The aircraft has no tail, so an upturned tip on each wing must keep it straight. Please design the left one, 120 a year.

The datum is the leading edge of the wing's end section, which has a 277 mm chord and is 28 mm thick. The winglet must continue that surface without a step. The wing ends in a flat rib. The main spar, a 16 mm carbon tube swept back 31° and rising 1.6° toward the tip, comes through it 99 mm aft and 2 mm above the datum, and sticks out 12 mm along its own axis. The wing's shell shrinks along the spar in the cold by up to 3 mm, so the spar must stay free. The rib has a hole for a 5 mm pin, parallel to the spar, 180 mm aft and 1 mm below the datum. Its windows run from 80 to 18 mm ahead of the spar and from 18 to 70 behind.

A side gust gives about 15 N. The tip may add up to 200 mm to the half-span.

A surface that curls from level to 60° can't be folded from sheet, and 120 a year will not pay for a mould. I print it hollow in PA12.

It adds about 120 mm to the half-span and rises about 90 mm, which gives some 0.036 m² of surface. The wall is 0.9 mm, so the skin weighs about 65 g. The far tip, too thin to hollow, stays solid.

A 1 mm rib closes the root and gives the glue a flat face on the wing's rib. Its windows match those next door. They save mass and let the loose powder out.

The spar enters a blind 16.3 mm socket that runs 4 mm past its end, so the shell can shrink by 3 mm without touching. The spar is not glued here. A printed 5 mm pin, about 82 mm behind the spar, sets the winglet's angle while the glue cures.

CAD program (build123d, mm):

```python
"""Left winglet.

It is drawn in the aircraft's axes: x to the left wing tip, y aft, z up. The result has its origin at the datum, the leading edge of the wing's end section, and is rolled 35° about y: its x points outboard and 35° up, its y aft.
"""

import functools
import math
from bisect import bisect
from build123d import *

SECTIONS = [
    (0, -11, 95, 858, 91, 124, -3, 0.68, 11, 195, 0),
    (20, -1, 95, 848, 91, 121, -3, 0.68, 11, 135, 0),
    (40, 31, 95, 821, 91, 113, -2, 0.68, 10, 25, 0),
    (60, 79, 95, 790, 91, 103, -1, 0.68, 7, 0, 0),
    (80, 124, 95, 756, 90, 90, 2, 0.68, 2, 0, 0),
    (105, 161, 95, 712, 90, 76, 4, 0.68, 0, 0, 0),
    (140, 190, 97, 671, 90, 63, 7, 0.68, 0, 0, 0),
    (185, 221, 99, 652, 90, 55, 9, 0.68, 0, 0, 0),
    (235, 255, 101, 649, 91, 49, 9, 0.68, 0, 0, 0),
    (280, 286, 103, 657, 93, 45, 8, 0.65, 0, 0, 0),
    (340, 327, 105, 681, 96, 42, 7, 0.58, 0, 0, 0),
    (400, 368, 107, 713, 99.5, 40, 6, 0.52, 0, 0, 0),
    (460, 409, 109, 746, 103, 38.5, 5.5, 0.5, 0, 0, 0),
    (640, 533, 115.5, 845, 113, 34, 5, 0.5, 0, 0, 0),
    (820, 657, 122, 944, 123, 29.5, 4.5, 0.5, 0, 0, 0),
    (880, 698, 124.5, 975, 126.5, 28, 4, 0.5, 0, 0, 0),
    (916, 719, 132.5, 985, 134.5, 26, 3.5, 0.5, 0, 0, 18),
    (948, 737, 152, 987, 153, 22, 3, 0.5, 0, 0, 40),
    (976, 774, 179, 989, 179, 17, 2, 0.5, 0, 0, 52),
    (993, 838, 201, 995, 200, 11, 1, 0.5, 0, 0, 58),
    (999, 893, 211, 1001, 210, 7, 0.5, 0.5, 0, 0, 60),
    (1001, 945, 215, 1003, 214, 3, 0, 0.5, 0, 0, 60),
]  # reflex and wash-out trim the wing with level elevons at 18 m/s
ROOT_X = 185
WINGLET_X = 880
TRAILING_EDGE = 1.7  # two skins thick
RIB = 1
FIT = 0.3  # play of a printed seat, on the diameter
SPAR_ROOT, SPAR_SWEEP, SPAR_RISE = (ROOT_X, 379, 104), 31, 1.6
SPAR_D, SPAR_START, SPAR_LENGTH, SPAR_END_ROOM = 16, -127, 950, 4
REAR_SPAR_D, REAR_SPAR_Y, REAR_SPAR_Z, REAR_SPAR_START, REAR_SPAR_LENGTH = 10, 81, -9, 28, 460
WINGLET_PIN, WINGLET_WALL = (70, -4, 5), 0.9  # the pin: aft of the spar, above it, diameter
UP = Vector(0, 0, 1)
AFT = Vector(0, 1, 0)
ROWS = [(-r[0], *r[1:]) for r in SECTIONS[3:0:-1]] + SECTIONS
STATIONS = [r[0] for r in ROWS if r[0] <= WINGLET_X]
for inner, outer in zip(ROWS[len(STATIONS) - 1:], ROWS[len(STATIONS):]):
    STATIONS.append(STATIONS[-1] + math.hypot(outer[0] - inner[0], outer[2] - inner[2], (outer[1] - inner[1]) / 4))


@functools.cache
def faired(station):
    """The section's sizes at a station, on a fair curve through the rows. Up to the winglet, the station is x."""
    def slope(i):
        a, b = max(i - 1, 0), min(i + 1, len(ROWS) - 1)
        if i in (a, b):
            return [(q - p) / (STATIONS[b] - STATIONS[a]) for p, q in zip(ROWS[a], ROWS[b])]
        h, g = STATIONS[i] - STATIONS[a], STATIONS[b] - STATIONS[i]
        return [((q - p) / h * g + (r - q) / g * h) / (h + g) * (p != q != r) for p, q, r in zip(ROWS[a], ROWS[i], ROWS[b])]

    k = min(bisect(STATIONS, abs(station)) - 1, len(ROWS) - 2)
    step = STATIONS[k + 1] - STATIONS[k]
    t = (abs(station) - STATIONS[k]) / step
    x, *rest = [(1 + 2 * t) * (1 - t) ** 2 * a + t * (1 - t) ** 2 * step * p + t * t * (3 - 2 * t) * b + t * t * (t - 1) * step * q
                for a, b, p, q in zip(ROWS[k], ROWS[k + 1], slope(k), slope(k + 1))]
    return (station if abs(station) <= WINGLET_X else x, *rest)


def half_thickness(t):
    """The NACA four-digit thickness form, for a thickness of 1."""
    return 5 * (0.2969 * t ** 0.5 - 0.126 * t - 0.3516 * t ** 2 + 0.2843 * t ** 3 - 0.1036 * t ** 4)


def aerofoil(row, turn):
    """A point of a section; turn runs from -pi (trailing edge, below) through 0 (leading edge) to pi."""
    x, y0, z0, y1, z1, thickness, camber, reflex, hump, tail, cant = row
    t = (1 - math.cos(turn)) / 2
    half = thickness * half_thickness(t) + TRAILING_EDGE / 2 * t + tail * t ** 20 * (1 - t) ** 0.5
    reflexed = camber * 11.5 * t * (1 - t) * (reflex - t)
    deck = hump * 46 * t ** 2 * (1 - t) ** 4 * (turn > 0)
    up = (z1 - z0) * t + reflexed + deck + math.copysign(half, turn)
    return Vector(x - up * math.sin(math.radians(cant)), y0 + (y1 - y0) * t, z0 + up * math.cos(math.radians(cant)))


def heights(x, y):
    """z of the lower and the upper surface at a place of the plan."""
    row = faired(x)
    turn = math.acos(max(-1, min(1, 1 - 2 * (y - row[1]) / (row[3] - row[1]))))
    return aerofoil(row, -turn).Z, aerofoil(row, turn).Z


def skin_point(x, turn, depth):
    """A point that lies depth under the surface, in the plane of its section."""
    spanwise = aerofoil(faired(x + 0.5), turn) - aerofoil(faired(x - 0.5), turn)
    normal = spanwise.cross(aerofoil(faired(x), turn + 0.002) - aerofoil(faired(x), turn - 0.002)).normalized()
    cant = math.radians(faired(x)[-1])
    outboard = Vector(math.cos(cant), 0, math.sin(cant))
    lean = normal.dot(outboard)
    return aerofoil(faired(x), turn) - (normal - outboard * lean) * (depth / (1 - lean ** 2))


def curve(points):
    return Edge.make_spline(points, parameters=list(range(len(points))))


def closed_section(points):
    return Wire([curve(points), Edge.make_line(points[-1], points[0])])


def outer_section(row):
    return closed_section([aerofoil(row, math.pi * k / 18) for k in range(-18, 19)])


def room_end(x, depth, height, inside, outside):
    """The turn, between two others, at which the room inside a wall of that depth has that height."""
    for _ in range(14):
        turn = (inside + outside) / 2
        inside, outside = (turn, outside) if skin_point(x, turn, depth).Z - skin_point(x, -turn, depth).Z > height else (inside, turn)
    return turn


@functools.cache
def inner_points(x, depth, height):
    """The room inside a wall of that depth, from the trailing edge below to the one above. It ends where it has that height."""
    last = room_end(x, depth, height, 2, math.pi - 0.12)
    return [skin_point(x, last * k / 18, depth) for k in range(-18, 19)]


def lofted(stations, depth):
    return Solid.make_loft([closed_section(inner_points(x, depth, 1)) if depth else outer_section(faired(x)) for x in stations])


def winglet_skin():
    return lofted([WINGLET_X + (STATIONS[-1] - WINGLET_X) * (1 - math.cos(math.pi * k / 18)) / 2 for k in range(19)], 0)


def winglet_room():
    """The room inside the winglet's even wall, up to where it is too thin to be hollow."""
    sections = []
    for k in range(16):
        x = WINGLET_X + (STATIONS[-2] - 4 - WINGLET_X) * (1 - math.cos(math.pi * k / 15)) / 2
        first, last = (room_end(x, WINGLET_WALL, 1, 1.3, edge) for edge in (0.06, math.pi - 0.12))
        above, below = ([skin_point(x, way * (first + (last - first) * j / 18), WINGLET_WALL) for j in range(19)] for way in (1, -1))
        sections.append(Wire([curve(above), Edge.make_line(above[-1], below[-1]), curve(below[::-1]), Edge.make_line(below[0], above[0])]))
    return Solid.make_loft(sections)


def on(plane, x=0, y=0, z=0):
    """The same axes, shifted along themselves."""
    return Plane(plane.from_local_coords((x, y, z)), x_dir=plane.x_dir, z_dir=plane.z_dir)


def along(plane, x=0, y=0, z=0):
    """Axes at a point of a plane, their z along its x and their y along its z: a rib's or a tube's."""
    return Plane(plane.from_local_coords((x, y, z)), x_dir=plane.y_dir, z_dir=plane.x_dir)


def flipped(v):
    return Vector(-v.X, v.Y, v.Z)


def upright(x, y, heading):
    """The plane of a frame that stands over a point of the floor: its x is the heading, its y is z."""
    return Plane((x, y, 0), x_dir=heading, z_dir=Vector(heading).cross(UP))


def chordwise(x):
    """The upright plane at x; its own x is y, counted from the main spar."""
    return upright(x, SPAR_ROOT[1] + (x - ROOT_X) * math.tan(math.radians(SPAR_SWEEP)), AFT)


WING = Plane(Pos(SPAR_ROOT) * Rot(Z=SPAR_SWEEP) * Rot(Y=-SPAR_RISE))
APEX = -ROOT_X / WING.x_dir.X  # where the two main spars' lines meet
JOINER = Plane(on(WING, APEX).origin, x_dir=(1, 0, 0), z_dir=WING.x_dir.cross(flipped(WING.x_dir)))
MAIN_SPAR = Plane(WING.origin, x_dir=JOINER.z_dir.cross(WING.x_dir), z_dir=WING.x_dir)
REAR_SPAR, PIN = along(WING, 0, REAR_SPAR_Y, REAR_SPAR_Z), along(WING, 0, *WINGLET_PIN[:2])
WINGLET = Plane(Pos(WINGLET_X, *faired(WINGLET_X)[1:3]) * Rot(Y=-35))


def own_axes(shape, plane):
    """A piece that is cut from the airframe, about its own axes."""
    with BuildPart() as piece:
        add(plane.location.inverse() * shape)
    return piece.part


def post(plane, d, start, end):
    return Solid.make_cylinder(d / 2, end - start, plane.offset(start))


def window(plane, start, end, margin):
    """A lightening hole in an upright plane, round at both ends, that keeps a margin to the skins."""
    ends = []
    for edge, way in ((start, 1), (end, -1)):
        r = 0
        for _ in range(4):
            p = plane.from_local_coords((edge + way * r, 0, 0))
            low, high = heights(p.X, p.Y)
            r = min((high - low) / 2 - margin, (end - start) / 2 - 1)
        ends.append((Vector(edge + way * r, plane.to_local_coords(Vector(p.X, p.Y, (low + high) / 2)).Y), r))
    (a, ra), (b, rb) = ends
    way = (b - a).normalized()
    lean = math.degrees(math.acos(max(-0.7, min(0.7, (ra - rb) / (b - a).length))))
    above, below = way.rotate(Axis.Z, lean), way.rotate(Axis.Z, -lean)
    with BuildSketch() as hole:
        with BuildLine():
            ThreePointArc(a + above * ra, a - way * ra, a + below * ra)
            Line(a + below * ra, b + below * rb)
            ThreePointArc(b + below * rb, b + way * rb, b + above * rb)
            Line(b + above * rb, a + above * ra)
        make_face()
    return hole.sketch


def rib(plane, start, end, windows, margin=4.5):
    """A printed rib between two offsets of an upright plane, before the skin trims it."""
    with BuildPart() as plate:
        with BuildSketch(plane.offset(start)):
            Rectangle(900, 400)
            for limits in windows:
                add(window(plane, *limits, margin), mode=Mode.SUBTRACT)
        extrude(amount=end - start)
    return plate.part


def spar_bores():
    return [post(MAIN_SPAR, SPAR_D + FIT, SPAR_START, SPAR_START + SPAR_LENGTH + SPAR_END_ROOM), post(REAR_SPAR, REAR_SPAR_D + FIT, REAR_SPAR_START - 1, REAR_SPAR_START + REAR_SPAR_LENGTH)]


TIP_WINDOWS = [(-80, -18), (18, 70)]


@functools.cache
def make_left_winglet():
    """Printed, and glued to the tip rib on a pin."""
    with BuildPart() as room:
        add(winglet_room())
        add([rib(chordwise(WINGLET_X), -1, RIB, TIP_WINDOWS), post(MAIN_SPAR, SPAR_D + 2.3, 800, SPAR_START + SPAR_LENGTH + SPAR_END_ROOM + 1.2)], mode=Mode.SUBTRACT)
    with BuildPart() as winglet:
        add(winglet_skin())
        add(room.part, mode=Mode.SUBTRACT)
        add(spar_bores()[0], mode=Mode.SUBTRACT)
        with BuildSketch(PIN.offset(842)):
            Circle(WINGLET_PIN[2] / 2)
        extrude(amount=14)
    return own_axes(winglet.part, WINGLET)


result = make_left_winglet()
```
